This side plate closes the inner side of a robot's right-hand track and holds its wheels. Coordinates are rearward from the front crossmember's face, then up from the ground, in mm. A rail beside its top, on the face away from the track, takes four M5 screws at height 115, at -8, 115, 225 and 282. Road-wheel axles bolt on with M6 at (45, 41.3) and (145, 41.3), and guide spacers with M5 at (246, 37) and (174, 83). The drive bearing's housing has a 26 mm spigot at (299.6, 60) and three M4 screws on a 41 mm circle, one straight rearward. A 56 mm motor is drawn out through it at (215, 60) and slides 3 mm in all. The idler's M6 bolt at (-37, 60) must move 14 forward and 30 back, pulled by an M5 stud that runs 6 mm off the face away from the track, with 125 N. Lumps 20 mm high pass beneath, in mud and rain. One a year.

One flat part locates every axle, so I want all the holes in its face cut in one setting: laser-cut sheet, in 304 because mud will scour off any coating. At 2 mm it takes clinch nuts for the rail screws, in 6.4 mm holes; they must be the hardened kind for stainless sheet, as ordinary ones are too soft to bite into 304.

The lower edge runs 22 mm above the ground, over the 20 mm lumps. The motor opening is 57 mm wide and 3 mm longer, which lets the motor out with 0.5 mm to spare all round and leaves 9.5 mm of sheet below it. The spigot gets a 26.3 mm hole. The idler slot is 6.6 mm wide with 44 mm of travel.

The stud needs an abutment square to the plate. A nose 20 mm high runs forward and bends away from the track into a tab with a 5.5 mm hole, so no bracket is added. That hole is drilled after bending: its edge lies only 1.25 mm from the bend, which would pull a hole cut in the flat out of round. The stud's pull bends the tab with 125 N x 7 mm; over a section modulus of 13 mm³ that is about 66 MPa.

Lower and rear corners have 8 mm radii, and the outline and idler slot have their edges broken.

CAD program (CadQuery, mm):

```python
"""Right inner plate."""

import math
import cadquery as cq

CLEAR = {3: 3.4, 4: 4.5, 5: 5.5, 6: 6.6}  # clearance holes of metric screws, by thread
CLINCH = {4: (5.4, 7.9, 2), 5: (6.4, 8.7, 2)}  # self-clinching nuts by their thread: hole, body, height
PROFILE = 20
HALF = PROFILE / 2
RAIL_TOP = 125
RAIL_FRONT = -20
RAIL_Z = RAIL_TOP - HALF
TRACK_CHAIN = dict(pitch=12.7, roller=8.51, between=7.75, inner=11.3, pin=4.45, pin_l=17, high=11.8, plate=1.5, tooth=7.2)
TRACK_TEETH = 19
TRACK_LINKS = 72
TRACK_R = TRACK_CHAIN["pitch"] / 2 / math.sin(math.pi / TRACK_TEETH)
TRACK_CENTRES = (TRACK_LINKS - TRACK_TEETH) * TRACK_CHAIN["pitch"] / 2
AXLE_Z = 60
IDLER_Y = -37
DRIVE_Y = IDLER_Y + TRACK_CENTRES
PLATE_T, PLATE_BEND_R = 2, 2
PLATE_FOOT, PLATE_REAR, PLATE_TAIL, PLATE_TAIL_H, PLATE_R = 22, 300, 349, 30, 8
PLATE_SCREWS = (-8, 115, 225, 282)  # they are driven from outside, through the rails
TAKE_UP, SLACKEN = 14, 30  # the idler goes forward for 3 % of wear, and back to let the track over the teeth
BLOCK = 12
BLOCK_FRONT = 17
NOSE_H, NOSE_ROOT, TAB_L = 20, -58, 14  # the nose is bent out into a tab for the tension stud
NOSE_Y = IDLER_Y - TAKE_UP - BLOCK_FRONT - PLATE_BEND_R
ROAD_Y = (45, 145)
ROAD_D = 28
ROAD_Z = AXLE_Z - TRACK_R + TRACK_CHAIN["high"] / 2 + ROAD_D / 2
HOUSING_PCD = 41
PILOT_HOLE = 26.3
MOTOR_SLIDE, MOTOR_HOLE = 3, 57  # the motor slides to set its chain, and comes out through the inner plate
DRIVE_CENTRES = 84.55
MOTOR_Y = DRIVE_Y - DRIVE_CENTRES
GUIDE_Y = 210
GUIDE_TIES = [(GUIDE_Y + way * 36, AXLE_Z - way * 23) for way in (1, -1)]


def plate_outline(nose):
    """A side plate's corners (y, z), with its nose cut off at y = nose."""
    low, high = AXLE_Z - NOSE_H / 2, AXLE_Z + NOSE_H / 2
    return [(nose, high), (nose, low), (NOSE_ROOT, low), (RAIL_FRONT, PLATE_FOOT), (PLATE_TAIL - PLATE_FOOT, PLATE_FOOT),
            (PLATE_TAIL, AXLE_Z - PLATE_TAIL_H / 2), (PLATE_TAIL, AXLE_Z + PLATE_TAIL_H / 2), (PLATE_REAR, RAIL_TOP), (RAIL_FRONT, RAIL_TOP),
            (RAIL_FRONT, RAIL_TOP - PROFILE), (NOSE_ROOT, high)]


def bent_leg(plane, thick, radius, reach):
    """The section of a right-angle bend and its leg. The sheet comes down the y axis, x = 0 to thick; the leg runs to x = reach under y = 0."""
    centre = thick + radius
    outside, inside = (radius + thick) * math.sqrt(0.5), radius * math.sqrt(0.5)
    return (
        plane.moveTo(thick, radius)
        .lineTo(0, radius)
        .threePointArc((centre - outside, radius - outside), (centre, -thick))
        .lineTo(reach, -thick)
        .lineTo(reach, 0)
        .lineTo(centre, 0)
        .threePointArc((centre - inside, radius - inside), (thick, radius))
        .close()
    )


plate = (
    cq.Workplane("YZ")
    .polyline(plate_outline(NOSE_Y + PLATE_BEND_R))
    .close()
    .extrude(PLATE_T)
    .edges("|X and (<Z or >Y)")
    .fillet(PLATE_R)
)

# a side plate's holes
plate = (
    plate.pushPoints([(y, RAIL_Z) for y in PLATE_SCREWS])
    .circle(CLINCH[5][0] / 2)
    .cutBlind(PLATE_T)
    .pushPoints([(y, ROAD_Z) for y in ROAD_Y])
    .circle(CLEAR[6] / 2)
    .cutBlind(PLATE_T)
    .pushPoints(GUIDE_TIES)
    .circle(CLEAR[5] / 2)
    .cutBlind(PLATE_T)
    .pushPoints([(DRIVE_Y, AXLE_Z)])
    .circle(PILOT_HOLE / 2)
    .cutBlind(PLATE_T)
)

# a side plate's slots: the idler's and the motor's
plate = (
    plate.pushPoints([(IDLER_Y + (SLACKEN - TAKE_UP) / 2, AXLE_Z)])
    .slot2D(TAKE_UP + SLACKEN + CLEAR[6], CLEAR[6])
    .cutBlind(PLATE_T)
    .pushPoints([(MOTOR_Y, AXLE_Z)])
    .slot2D(MOTOR_SLIDE + MOTOR_HOLE, MOTOR_HOLE)
    .cutBlind(PLATE_T)
)

housing_screws = (
    cq.Workplane("YZ", origin=(0, DRIVE_Y, AXLE_Z))
    .polarArray(HOUSING_PCD / 2, 0, 360, 3)
    .circle(CLEAR[4] / 2)
    .extrude(PLATE_T)
)
tab = bent_leg(
    cq.Workplane("XY", origin=(0, NOSE_Y, AXLE_Z)), PLATE_T, PLATE_BEND_R, PLATE_T + TAB_L
).extrude(NOSE_H / 2, both=True)
stud_hole = (
    cq.Workplane("XZ", origin=(PLATE_T + BLOCK / 2, NOSE_Y, AXLE_Z))
    .circle(CLEAR[5] / 2)
    .extrude(PLATE_T)
)

result = plate.cut(housing_screws).union(tab).cut(stud_hole)
```
